Motors and a circuit board hang under an autosampler tray and need a cover that keeps hands out and lets up to 20 W of heat escape. In mm from the tray's axis and its flat underside, the deepest motor reaches 40.5 down between x = −65 and −21, the board spans x = 38 to 85 and y = ±38, a drain fitting begins at x = −92, and the opening in the deck through which the cover hangs ends at x = 94 and y = ±73. Bosses for 2.9 mm screws end level with the underside at (±32, ±65), and a 7.3 mm cable, clamped before the cover goes on, leaves towards −y at x = 9 with its centre 25 down; 3,000 covers a year, wiped with 70% ethanol.

The cover is a tub of 166 × 116 mm, 45 mm deep, injection moulded in PC-ABS with 2.2 mm walls. Its floor passes 2.3 mm under the deepest motor, and its end wall stands between the board's edge and the deck's opening. The sides have 2° of draft, so that so deep a tub leaves its mould.

The cable is already in place at assembly, so its slot is open at the tub's upper edge and the cover slides up past it. The slot narrows from 14 mm to 9 mm at its lower end, 35 mm down.

Nine slots of 3 × 40 mm in the floor, under the motors, give about 11 cm² for air. They are too narrow for a finger, and as they face down, drips from above do not fall into them.

Four ears, 3 mm thick, take the screws outside the tub. They end 2.8 mm inside the deck's opening.

The part in build123d (millimetres):

```python
"""Bottom cover."""

from math import radians, tan
from build123d import *

CUT = Mode.SUBTRACT
DRAFT = 0.6
WALL = 3
CLEAR = 3.4
CABLE_AT = (9, -42)
CABLE_DROP = 22
TUB, TUB_DEPTH = (-78, 88, -58, 58), 45
TUB_SCREWS = [(x, y) for x in (-32, 32) for y in (-65, 65)]


def outline(points, radius=0, grow=0):
    """A polygon, grown all round and with rounded corners."""
    with BuildSketch() as sketch:
        Polygon(*points, align=None)
        if grow:
            offset(amount=grow, kind=Kind.INTERSECTION)
        if radius:
            fillet(sketch.vertices(), radius)
    return sketch.sketch


def rectangle(x0, x1, y0, y1, radius=0, grow=0):
    return outline([(x0, y0), (x1, y0), (x1, y1), (x0, y1)], radius, grow)


def pad(sketch, z0, z1, angle=DRAFT, mode=Mode.ADD):
    """Extrudes a sketch from z0 to z1; its sides lean in by the draft angle."""
    solid = Solid.extrude(sketch.face(), (0, 0, z1 - z0))
    if angle:
        solid = solid.draft(solid.faces().sort_by(Axis.Z)[1:-1], Plane.XY, angle if z1 > z0 else -angle)
    return add(Pos(0, 0, z0) * solid, mode=mode)


def boss(d, z0, z1, angle=DRAFT, mode=Mode.ADD):
    """A round boss or cored hole, d across at z1 and wider by its draft at z0."""
    root = d / 2 + abs(z1 - z0) * tan(radians(angle))
    return turned([(0, z0), (root, z0), (d / 2, z1), (0, z1)], mode)


def turned(points, mode=Mode.ADD):
    """Revolves a profile of (radius, height) about Z."""
    return add(Solid.revolve(Plane.XZ * outline(points).face(), 360, Axis.Z), mode=mode)


with BuildPart() as cover:
    pad(rectangle(*TUB, 12), 0, -TUB_DEPTH, 2)
    fillet(cover.edges().group_by(Axis.Z)[0], 4)
    for x, y in TUB_SCREWS:
        pad(rectangle(x - 5, x + 5, *sorted((y * 0.8, y * 1.08)), 3), 0, -WALL)
    room = pad(rectangle(*TUB, 9.8, -2.2), 0, 2.2 - TUB_DEPTH, 2, Mode.PRIVATE).solid()
    add(room.fillet(1.8, room.edges().group_by(Axis.Z)[0]), mode=CUT)
    with Locations(TUB_SCREWS):
        boss(CLEAR, 0, -WALL, 0, CUT)
    with Locations((CABLE_AT[0], TUB[2])):
        pad(rectangle(-7, 7, -8, 8), 0, -CABLE_DROP - 13, 4, CUT)
    with Locations((-25, 0)), GridLocations(9, 0, 9, 1):  # vents under the motors
        pad(rectangle(-1.5, 1.5, -20, 20, 1.4), -TUB_DEPTH, 2.2 - TUB_DEPTH, 0, CUT)

result = cover.part
```
